Please design the idler between a servo's pinion and the centre gear of a turning column. All gears are module 2.5, 20°, straight teeth. The pinion has 26 teeth, 76.25 mm from your axis. The centre gear has 100 teeth, 168.75 mm away on the opposite side.

Your gear runs on two 6004 bearings (20 x 42 x 12) on a fixed pin, with a 2 mm ring between their inner rings. Taking the underside of the lower bearing as zero, the centre gear's teeth span 2 to 24 mm and the pinion's -1 to 27 mm. The housing leaves a tunnel from -3 to 29 mm, 100 mm wide.

Tooth force peaks near 1.35 kN, in both directions, at up to 1,500 rpm, in grease. Our shop hobs gears but can't grind teeth. Quantity: 200 a year.

The centre distances fix 35 teeth: (26 + 35) × 1.25 = 76.25 mm and (100 + 35) × 1.25 = 168.75 mm. The tips measure 92.5 mm, so the gear clears the 100 mm tunnel.

An idler's teeth are loaded on both flanks in every turn. With 22 mm of face in mesh, bending is 1,350 / (22 × 2.5 × 0.37) = 66 MPa, which leaves ample room for reversal. I can therefore use 42CrMo4 bar that arrives tempered to 30 HRC. Nothing is quenched afterwards, so nothing warps that we couldn't grind back.

The width is 26 mm, two bearings plus the 2 mm ring. It covers the centre gear's face with 2 mm over at each side.

Both bearing seats are 41.98 mm, a light press on the outer rings, which turn with the gear. A 2 mm rib of 38 mm bore separates them and gives each ring a shoulder. The seats are ground in one holding, and the teeth are hobbed on them last, so that teeth and bearings share one axis.

The part in build123d (millimetres):

```python
"""Idler gear."""

import math
from build123d import *

LEAD_IN = 0.8
SNUG = 0.02
TURN_MODULE = 2.5
IDLER_TEETH = 35
BACKLASH = 0.12
IDLER_W = 26
BEARING_6004 = (20, 42, 12)
IDLER_RIB = 38
UP = (0, 0, 1)


def turned(profile, x=0):
    """A solid of revolution about an upright axis through (x, 0); profile: (r, z) or (r, z, corner radius)."""
    with BuildPart() as solid:
        with BuildSketch(Plane.XZ) as section:
            with BuildLine():
                Polyline([(x + p[0], p[1]) for p in profile], close=True)
            make_face()
            for r, z, radius in (p for p in profile if len(p) == 3):
                fillet(section.vertices().sort_by_distance((x + r, z, 0))[0], radius)
        revolve(axis=Axis((x, 0, 0), UP))
    return solid.part


def cut_teeth(module, teeth, width):
    """Extrudes an involute spur gear of 20 degrees, with a tooth on +x, into the part that is being built."""
    pitch_r, angle = module * teeth / 2, math.radians(20)
    base_r, root_r, tip_r = pitch_r * math.cos(angle), pitch_r - 1.25 * module, pitch_r + module
    radii = [max(base_r, root_r) + (tip_r - max(base_r, root_r)) * (k / 4) ** 1.5 for k in range(5)]

    def point(r, tooth, side):
        roll = math.acos(min(base_r / r, 1))
        half = (math.pi * module - BACKLASH) / (4 * pitch_r) + math.tan(angle) - angle - math.tan(roll) + roll
        return Vector(r, 0).rotate(Axis.Z, 360 * tooth / teeth + side * math.degrees(half))

    edges = []
    for k in range(teeth):
        for side in (-1, 1):
            edges.append(Edge.make_spline([point(r, k, side) for r in radii]))
            if root_r < base_r:
                edges.append(Edge.make_line(point(root_r, k, side), point(base_r, k, side)))
        edges.append(Edge.make_three_point_arc(point(tip_r, k, -1), point(tip_r, k, 0), point(tip_r, k, 1)))
        edges.append(Edge.make_line(point(root_r, k, 1), point(root_r, k + 1, -1)))
    extrude(Face(Wire(edges)), width, dir=UP)


def eased_bore(d, length):
    return [(d / 2 + LEAD_IN, 0), (d / 2, LEAD_IN), (d / 2, length - LEAD_IN), (d / 2 + LEAD_IN, length)]


def hollow(profile):
    return turned([(0, profile[0][1]), *profile, (0, profile[-1][1])])


IDLER_SEAT = (BEARING_6004[1] - SNUG) / 2
IDLER_INSIDE = [*eased_bore(2 * IDLER_SEAT, IDLER_W)[:2], (IDLER_SEAT, BEARING_6004[2]), (IDLER_RIB / 2, BEARING_6004[2]),
                (IDLER_RIB / 2, IDLER_W - BEARING_6004[2]), (IDLER_SEAT, IDLER_W - BEARING_6004[2]), *eased_bore(2 * IDLER_SEAT, IDLER_W)[2:]]

with BuildPart() as gear:
    cut_teeth(TURN_MODULE, IDLER_TEETH, IDLER_W)
    add(hollow(IDLER_INSIDE), mode=Mode.SUBTRACT)

result = gear.part
```
